Two of these go in each toy robot, 200,000 a year. Each carries the turning of a central gear out to one arm's slipping clutch.

Measure along the shoulder axis from the robot's middle. The gear's journal is 6.4 mm across and ends at 7 mm; it can have a blind seat with its floor at 0.6 mm. The clutch piece has a body 6.6 mm across that starts at 24.2 mm, and a blind seat with its floor at 30.6 mm. Both pieces are moulded plastic, and their seats will be shaped to suit you. Leave at least 1.4 mm of plastic round them.

The clutch slips at 26 mN m, in either direction, and the arm's weight is carried elsewhere. The joint mustn't work loose over many reversals. Workers push the pieces together with a hand press and can't spend time lining them up.

Torque that reverses all day works a smooth round pin loose in plastic. A hexagon carries it on its flats, so I choose that, 3 mm across flats. Over its corners it is 3.46 mm, which leaves 1.47 mm of plastic in the 6.4 mm journal.

Strength isn't the question: 26 N mm over a torsion modulus of about 5 mm³ is 5 MPa. The size serves the grip in the plastic and easy handling.

The length is 30 mm, from one seat's floor to the other. Each piece is pressed home until it stops, which sets the clutch's place without a gauge. Each seat holds 6.4 mm of shaft.

It is cut from soft steel wire and headed in a hexagon die, which wastes almost nothing and suits 200,000 a year. The same die points both ends, down to 2.4 mm over 0.7 mm, so the shaft centres itself in its seat. The points don't turn it, though: it can stand up to 30° off, and pressed like that its corners would gouge the plastic. So the first 1.5 mm of each seat must be eased to 3.1 mm across flats, which still leaves 1.41 mm of plastic in the journal; the rest stays tight. A light twist then drops the shaft in by feel, before it is pressed. Of the 6.4 mm in each seat, the 4.2 mm between mouth and point still grips. There 26 N mm presses on the plastic with about 4 MPa at the corners, which it bears easily. Both ends are alike, and it can't go in the wrong way round. Nickel plating keeps off rust.

The model, in CadQuery:

```python
"""Shoulder shaft. It runs out along z from the floor of the gear's seat, so z = 0 lies 0.6 mm from the robot's middle."""

import math
import cadquery as cq

HEX = 3
SHOULDER_SHAFT_LONG = 30


def pointed_profile():
    """Half the outline of a shoulder shaft over its corners, with a lead-in at each end."""
    corner, tip = HEX / 2 / math.cos(math.pi / 6), HEX / 2 - 0.3
    return [(0, 0), (tip, 0), (corner, 0.7), (corner, SHOULDER_SHAFT_LONG - 0.7), (tip, SHOULDER_SHAFT_LONG), (0, SHOULDER_SHAFT_LONG)]


envelope = cq.Workplane("XZ").polyline(pointed_profile()).close().revolve(360, (0, 0), (0, 1))

result = (
    cq.Workplane("XY")
    .polygon(6, HEX / math.cos(math.pi / 6))
    .extrude(SHOULDER_SHAFT_LONG)
    .intersect(envelope)
)
```
